Background: a small spin column is stored wet, standing on the piece that closes its outlet. That piece is pulled off before a spin and can be pushed back on.

Heights are in mm above the outlet's tip.

- The outlet is a male Luer: Ø3.945 at the tip (3.925 to 3.990), 6% taper, 7.5 long. Above that the column widens at once.
- The piece must also fit other male Luer ware with a lock, to ISO 80369-7: socket mouth Ø4.270 to 4.315, 6% taper, lugs 7.78 across.
- It holds 0.3 bar for 30 seconds and comes off at under 30 N.
- It carries a column of about 2 g and 31 mm height, upright on a bench.
- It meets buffer, and ethanol wipes.
- The yearly need is 200,000.

The Luer taper can seal, hold and stop the plug by itself, so the socket needs no thread or ring. With a Ø4.295 mouth and 6.3 mm of engagement, the nozzle measures 3.945 + 0.06 × 6.3 = 4.323 mm there, a press of 0.03 mm. The loosest pair needs 7.0 mm for the same press, still within the nozzle's 7.5. The socket is 7.8 mm deep, so the tip never reaches its floor.

I mould it in polypropylene, with a polished pin for the socket, because a seam there would leak. Two slides free the lugs.

The Ø5.7 stem leaves about 0.7 mm of wall near the mouth. The column stands on a foot of Ø10.7. The foot is cored from below to walls of about 0.9 mm, since a solid one would sink and could pull the socket out of round.

CAD program (build123d, mm):

```python
"""Plug; heights from its foot. The outlet's tip sits at 2.8."""

from build123d import *

BREAK = 0.2
ROOT_R = 0.3
PLUG_H, STEM_D = 9.1, 5.7
FOOT_D, FOOT_H, FOOT_CROWN, FOOT_EDGE = 10.7, 2.6, 0.2, 0.4
LUER_D, LUER_TAPER, LUER_DEPTH, LUER_EDGE = 4.295, 0.06, 7.8, 0.3  # female Luer, ISO 80369-7
LUG_D, LUG_T, LUG_W = 7.78, 1.2, 3.4  # Luer lock lugs, ISO 80369-7
PLUG_WALL = 0.9  # foot cored from below


def half_section(*outline):
    """Sketch through (diameter, height) points, to revolve about Z."""
    with BuildSketch(Plane.XZ) as section:
        Polygon(*[(d / 2, z) for d, z in outline], align=None)
    return section.sketch


def rim(part, d, z):
    """The round edge of diameter d at height z."""
    circles = part.edges().filter_by(GeomType.CIRCLE)
    return circles.filter_by(lambda e: abs(2 * e.radius - d) < 0.01 and abs(e.arc_center.Z - z) < 0.01)


floor, floor_d = PLUG_H - LUER_DEPTH, LUER_D - LUER_TAPER * LUER_DEPTH
coring_d, coring_h = FOOT_D - 2 * PLUG_WALL, FOOT_H - PLUG_WALL
with BuildPart() as plug:
    # Foot and stem
    revolve(half_section((0, 0), (FOOT_D, 0), (FOOT_D, FOOT_H), (STEM_D, FOOT_H + FOOT_CROWN), (STEM_D, PLUG_H), (0, PLUG_H)))
    fillet(rim(plug, FOOT_D, 0) + rim(plug, FOOT_D, FOOT_H), FOOT_EDGE)
    revolve(half_section(
        (0, 0), (coring_d, 0), (coring_d - BREAK, coring_h), (STEM_D, coring_h),
        (STEM_D - BREAK, floor - PLUG_WALL), (0, floor - PLUG_WALL)), mode=Mode.SUBTRACT)
    fillet(rim(plug, STEM_D, FOOT_H + FOOT_CROWN) + rim(plug, coring_d - BREAK, coring_h) + rim(plug, STEM_D, coring_h), ROOT_R)
    # Two lugs
    with BuildSketch(Plane.XY.offset(PLUG_H)):
        Circle(LUG_D / 2)
        Rectangle(LUG_D + 1, LUG_W, mode=Mode.INTERSECT)
    extrude(amount=-LUG_T)
    chamfer(rim(plug, LUG_D, PLUG_H) + rim(plug, LUG_D, PLUG_H - LUG_T), BREAK)
    # Luer socket
    revolve(half_section((0, floor), (floor_d, floor), (LUER_D, PLUG_H), (0, PLUG_H)), mode=Mode.SUBTRACT)
    fillet(rim(plug, floor_d, floor), ROOT_R)
    chamfer(rim(plug, LUER_D, PLUG_H), LUER_EDGE)

result = plug.part
```
